Main housing of a panel-mounted liquid coupling. Positions are from the panel's front face, plus forward.
- Panel: up to 6.5 mm thick, D hole 12.70 mm, 11.91 across its flat. A 1/2-24 nut behind it pulls 230 N.
- Socket: our tip is at +10.8. A 6.4 mm sleeve covers the last 2.5 mm and seals on a 4.6 x 1 O-ring. A latch plate sits at +4.6 to +6.0, 0.5 mm inside an 8 mm circle, and swivels. The socket's 8.2 mm bore reaches down to +2.8; its 2.4 mm stem enters our mouth to +6.2 and pushes the valve back.
- Valve, loaded from behind: ribs 6.0 mm across rest at −1, 4.4 mm ribs guide it, and its 2.9 mm head ends at +9.7. Its 1 mm O-ring, on a 2.05 mm neck at +7.25, seals for 2 mm of travel and is free at 3.5.
- Rear cap: same resin, 11.5 mm outside with a flat 5.5 mm from the axis in line with ours, butts at −13.7; permanent, tight, no glue.
- 100 N sideways at the tip; vacuum to 1 bar; buffers, 70% ethanol.
- 50,000 a year.

Buffers, ethanol and a clamp load point to PP-GF30, injection moulded. Two mould halves form the outside. Two core pins form the bore and meet at its narrowest place, in front of the valve's seat, so the seat has no seam.

The seat is 3.65 mm, which squeezes the valve's ring 19%. The ring stays sealed for 2.2 mm: 1.55 mm along the seat, the rest on a 15° cone that opens to a 4.6 mm throat. The chamber behind is 6.2 mm and widens to the rear, so its pin draws.

The nose groove, 4.75 mm in diameter, squeezes its ring 17%. The latch groove runs all round for the swivel. Its section is the weak one: 100 N × 6.8 mm / 23 mm³ = 30 MPa.

A 19 mm flange bears on the panel. The thread is 12.6 mm with a flat 5.5 mm from the axis, 11.8 mm across, so it passes the D hole and is keyed in panels of about 3 mm or more. At the rear, an 8.2 mm pilot and a 9.1 mm spigot take an ultrasonic shear weld; the shoulder sets its depth.

The part in FreeCAD (millimetres):

```python
"""Body."""

import math
import FreeCAD as App
import Part
from FreeCAD import Vector

INCH = 25.4
DRAFT_ANGLE = 0.6
DRAFT = math.tan(math.radians(DRAFT_ANGLE))
EDGE_R, CORNER_R, BLEND_R = 0.15, 0.3, 1
THREAD_D, THREAD_PITCH = 12.7, INCH / 24  # 1/2-24 UNS, for a panel of 1.3 to 7.4
KEY_Y = 5.5  # flat under thread, neck and cap barrel, for the panel's D hole of 12.7 by 11.91
THREAD_PLAY = 0.1  # the body's thread is under size by this, and the nut's over, for moulding scatter and plating
THREAD_START, THREAD_END, CREST_Z = -12.4, -1.6, -13.3
CORE_D, NECK_R, SHOULDER_Z = 11.3, 0.7, -13.7
FLANGE_D, FLANGE_AF, FLANGE_T, FLANGE_ROOT_T = 19, 15.875, 1.2, 1.3
COLLAR_D, COLLAR_R = 8, 0.4
LATCH_D, LATCH_Z, LATCH_W = 6.7, 4, 2  # groove for the socket's latch plate
RAMP_Z = 6.6  # top of the ramp that lifts the latch plate
TIP_D, TIP_Z, NOSE_LAND = 6.3, 10.8, 0.6  # the nose runs in the socket's sleeve with 0.1 of play
NOSE_GROOVE_D, NOSE_GROOVE_Z, NOSE_GROOVE_W = 4.75, 8.7, 1.3  # squeezes its ring 17% in that sleeve
MOUTH_D, MOUTH_Z = 3.1, 8.2  # takes the valve's head, or the socket's stem
SEAT_D, SEAT_FRONT, SEAT_Z = 3.65, 7.9, 5.7  # long, so that the valve stays sealed for 2.2 of its stroke
THROAT_D, THROAT_Z = 4.6, 4  # the valve's O-ring stands here when latched; a 15 degree cone leads it back into the seat
CHAMBER_D, STOP_Z = 6.2, -1
SPIGOT_D, PILOT_D, SPIGOT_L = 9.1, 8.2, 4.3  # welded into the cap; the pilot shuts the melt off from the liquid
WELD_L = 1.2
TRAP_L = 1
SPIGOT_END, WELD_Z = SHOULDER_Z - SPIGOT_L, SHOULDER_Z - TRAP_L - WELD_L


def profile(*corners):
    """Half section about z, from corners (diameter, z) or (diameter, z, radius)."""
    points = [Vector(d / 2, 0, z) for d, z, *_ in corners]
    stops = []
    for i, (d, z, *radius) in enumerate(corners):
        p = points[i]
        if radius:
            r = radius[0]
            back = (points[i - 1] - p).normalize()
            ahead = (points[(i + 1) % len(points)] - p).normalize()
            half = back.getAngle(ahead) / 2
            reach = r / math.tan(half)
            middle = p + (back + ahead).normalize() * (r / math.sin(half) - r)
            stops.append((p + back * reach, middle, p + ahead * reach))
        else:
            stops.append((p,))
    edges = []
    for i, stop in enumerate(stops):
        edges.append(Part.LineSegment(stops[i - 1][-1], stop[0]).toShape())
        if len(stop) == 3:
            edges.append(Part.Arc(*stop).toShape())
    return Part.Face(Part.Wire(edges))


def revolved(section):
    """The section turned all the way round z."""
    return section.revolve(Vector(0, 0, 0), Vector(0, 0, 1), 360)


def thread_turns(major_d, start, end):
    """The 60 degree ridge of the panel thread, turn by turn, from a crest on +x at start until it is past end."""
    depth, crest = THREAD_PITCH * 2 / 3, THREAD_PITCH / 16
    foot = crest + depth * math.tan(math.radians(30))
    helix = Part.Wire(Part.makeHelix(THREAD_PITCH, THREAD_PITCH, major_d / 2).Edges)
    ridge = profile((major_d - 2 * depth, -foot), (major_d, -crest), (major_d, crest), (major_d - 2 * depth, foot))
    turn = helix.makePipeShell([ridge.OuterWire], True, True)
    return [turn.translated(Vector(0, 0, start + k * THREAD_PITCH))
            for k in range(math.ceil((end + foot - start) / THREAD_PITCH))]


def panel_thread():
    """The body's thread, which runs out at 45 degrees at both ends."""
    turns = thread_turns(THREAD_D - THREAD_PLAY, CREST_Z, THREAD_END)
    envelope = revolved(profile((CORE_D - 2, THREAD_START - 1), (CORE_D + 2, THREAD_START + 1),
                                (CORE_D + 2, THREAD_END - 1), (CORE_D - 2, THREAD_END + 1)))
    return turns[0].multiFuse(turns[1:]).common(envelope)


def key_flat(start, end):
    """What the key flat takes off on -y."""
    return Part.makeBox(THREAD_D, THREAD_D, end - start, Vector(-THREAD_D / 2, -KEY_Y - THREAD_D, start))


def drafted(d, length):
    """The diameter that a bore of d has grown to after that length."""
    return d + 2 * length * DRAFT


def body_bore():
    """Chamber, stop shoulder, throat, lead-in cone, seat and mouth."""
    mouth_d = drafted(MOUTH_D, TIP_Z - MOUTH_Z)
    return profile((0, SPIGOT_END), (drafted(CHAMBER_D, STOP_Z - SPIGOT_END), SPIGOT_END), (CHAMBER_D, STOP_Z, EDGE_R),
                   (drafted(THROAT_D, THROAT_Z - STOP_Z), STOP_Z, EDGE_R), (THROAT_D, THROAT_Z, CORNER_R),
                   (drafted(SEAT_D, SEAT_FRONT - SEAT_Z), SEAT_Z, BLEND_R), (SEAT_D, SEAT_FRONT, CORNER_R), (MOUTH_D, MOUTH_Z),
                   (mouth_d, TIP_Z - CORNER_R), (mouth_d + 2 * CORNER_R, TIP_Z), (0, TIP_Z))


latch_end, groove_end = LATCH_Z + LATCH_W, NOSE_GROOVE_Z + NOSE_GROOVE_W
stem = revolved(profile(
    # Pilot and weld spigot
    (0, SPIGOT_END), (PILOT_D, SPIGOT_END, EDGE_R), (PILOT_D, WELD_Z, EDGE_R), (SPIGOT_D, WELD_Z), (SPIGOT_D, SHOULDER_Z, EDGE_R),
    # Core of the thread and neck, with a root inside the flange
    (CORE_D, SHOULDER_Z), (CORE_D, 0, NECK_R), (CORE_D + 4 * NECK_R, 0),
    (CORE_D + 4 * NECK_R, FLANGE_T / 2), (0, FLANGE_T / 2)))
# The seam goes to -y, where the key flat takes it off
stem = stem.rotated(Vector(0, 0, 0), Vector(0, 0, 1), -90)

head = revolved(profile(
    # Flange
    (0, 0), (FLANGE_D, 0), (FLANGE_D, FLANGE_T), (COLLAR_D, FLANGE_ROOT_T, COLLAR_R),
    # Collar, latch groove and ramp
    (COLLAR_D, LATCH_Z, CORNER_R), (LATCH_D, LATCH_Z, CORNER_R), (LATCH_D, latch_end, EDGE_R),
    (COLLAR_D, latch_end), (COLLAR_D, RAMP_Z, COLLAR_R), (TIP_D, NOSE_GROOVE_Z - NOSE_LAND, CORNER_R),
    # Land, O-ring groove and tip
    (TIP_D, NOSE_GROOVE_Z, EDGE_R), (NOSE_GROOVE_D, NOSE_GROOVE_Z, EDGE_R), (NOSE_GROOVE_D, groove_end, EDGE_R),
    (TIP_D, groove_end, EDGE_R), (TIP_D, TIP_Z, CORNER_R), (0, TIP_Z)))
# Two spanner flats, and rounded edges all round the flange
head = head.common(Part.makeBox(2 * FLANGE_D, FLANGE_AF, -2 * SPIGOT_END,
                                Vector(-FLANGE_D, -FLANGE_AF / 2, SPIGOT_END))).removeSplitter()
head = head.makeFillet(EDGE_R, [e for e in head.Edges
                                if math.hypot(e.CenterOfMass.x, e.CenterOfMass.y) > FLANGE_AF / 2 - EDGE_R])

body = head.fuse(stem)
body = body.fuse(panel_thread())
body = body.cut(key_flat(SPIGOT_END, 0))
body = body.cut(revolved(body_bore()))

result = body.removeSplitter()
Part.show(result)
```
